- Holds a 110 g panel meter and a recessed push button behind an instrument's front panel. Places are (x, z) from the meter's pivot, seen from the front.
- Panel: M3 threaded standoffs, 12 mm long, at (±31, −17) and (±31, 50).
- Meter: its back rests on the plate. A 40 mm barrel at (0, 9) and M3 studs at (±28, 9) pass through.
- Button at (−51, 9.5): 4.8 mm bushing, nut 6.35 across flats.
- A switch on the panel at (0, 52.5) sends pins and wires backwards through the plate's plane, within 9 mm of its axis to each side and 5 mm below.
- The plate enters the case from the front: x −40.5 to 42.5, z −24 to 55.5. Only between z 1 and 18 may it reach x −55.5.
- 100 a year.

The plate only has to be flat, so it is laser cut from 2 mm 5052-H32 and needs no bend. The meter's weight is small, and four standoffs near the corners carry it.

The main field is 79 x 76 mm, which clears the case opening on every side. The button lies outside that field, so an ear 12 mm high reaches out to x −54.8. It passes the 17 mm gap with 2.5 mm above and below, and stops 0.7 mm short of the limit.

The barrel gets a 41 mm hole. Studs and standoff screws get 3.4 mm holes, and the button's bushing one of 5 mm. A notch in the top edge, 20 mm wide and 8 deep, leaves room for the switch's pins and their wires.

CAD program (build123d, mm):

```python
"""Meter plate."""

from build123d import *

METER_X = -158.5
REVERSE_AT = (METER_X, 78.5)
CLEAR_AT = (-209.5, 35.5)
T = 2
CLEAR_M3 = 3.4
PIVOT_Z = 26
BARREL_D = 40
BARREL_Y = 9
METER_STUD_X = 28
PLATE, PLATE_Z = (79, 76), 42.5
PLATE_POSTS = [(METER_X + s * 31, z) for s in (-1, 1) for z in (9, 76)]
CLEAR_BUSH = 4.8

with BuildPart() as p:
    with BuildSketch():
        with Locations((0, PLATE_Z - PIVOT_Z)):
            RectangleRounded(*PLATE, 2)
        with Locations((-METER_X, -PIVOT_Z)):
            with Locations((CLEAR_AT[0] - 3.8, CLEAR_AT[1])):
                RectangleRounded(20, 12, 2, align=(Align.MIN, Align.CENTER))
            with Locations((REVERSE_AT[0], REVERSE_AT[1] + 5)):
                RectangleRounded(20, 22, 2, mode=Mode.SUBTRACT)
            with Locations(CLEAR_AT):
                Circle(CLEAR_BUSH / 2 + 0.1, mode=Mode.SUBTRACT)
            with Locations(*PLATE_POSTS):
                Circle(CLEAR_M3 / 2, mode=Mode.SUBTRACT)
        with Locations((0, BARREL_Y)):
            Circle(BARREL_D / 2 + 0.5, mode=Mode.SUBTRACT)
            with GridLocations(2 * METER_STUD_X, 0, 2, 1):
                Circle(CLEAR_M3 / 2, mode=Mode.SUBTRACT)
    extrude(amount=T)

result = p.part
```
